- Stiffens the rear edge of a frame that presses a large air filter on its gasket.
- The frame's rear strip is flat 3 mm sheet, 22.5 mm wide. The stiffener sits on top of it.
- The frame's rear edge is held down only at its two corners. Side flanges stand there, 1118 mm apart inside, with 3 mm bend radii at their feet.
- Along the strip the gasket pushes up with 640 N, evenly spread.
- The gasket is squeezed by only 2 mm, so the rear edge may bow 0.5 mm at most.
- A fabric duct wall stands in front of the strip, and an air passage rises behind it; keep both clear.
- Filtered-air cabinet, gassed with disinfectant before service. 2,000 a year.

Stiffness decides this part. The strip leaves little width but the height is free, so I take a rectangular tube on edge: 20 × 80 mm with 1.5 mm wall.

Its I is (20 × 80³ - 17 × 77³) / 12 = 207,000 mm⁴. Under 0.57 N/mm over 1112 mm it bows about 0.3 mm. A 20 × 40 mm tube would bow 1.7 mm under the same load, far beyond the 0.5 mm allowed.

The 20 mm width stays on the strip. The length, 1112 mm, ends where the side flanges' bend radii begin, so the tube sits flat. Stock 304 tube, sawn square, needs no other work, and it welds to a stainless frame without a coating to repair.

The part in CadQuery (millimetres):

```python
"""Clamp beam."""

import cadquery as cq

T = 1.5
T_FRAME = 3
SEAL = 20
SUPPLY = (1118, 508, 76)
CLAMP_X = SUPPLY[0] / 2 + 3
CLAMP_BEAM = 80
length = 2 * CLAMP_X - 4 * T_FRAME
high = CLAMP_BEAM

outer = cq.Workplane("XY").box(length, SEAL, high).edges("|X").fillet(T + 0.5)
inner = (
    cq.Workplane("XY")
    .box(length, SEAL - 2 * T, high - 2 * T)
    .edges("|X")
    .fillet(0.5)
)

result = outer.cut(inner)
```
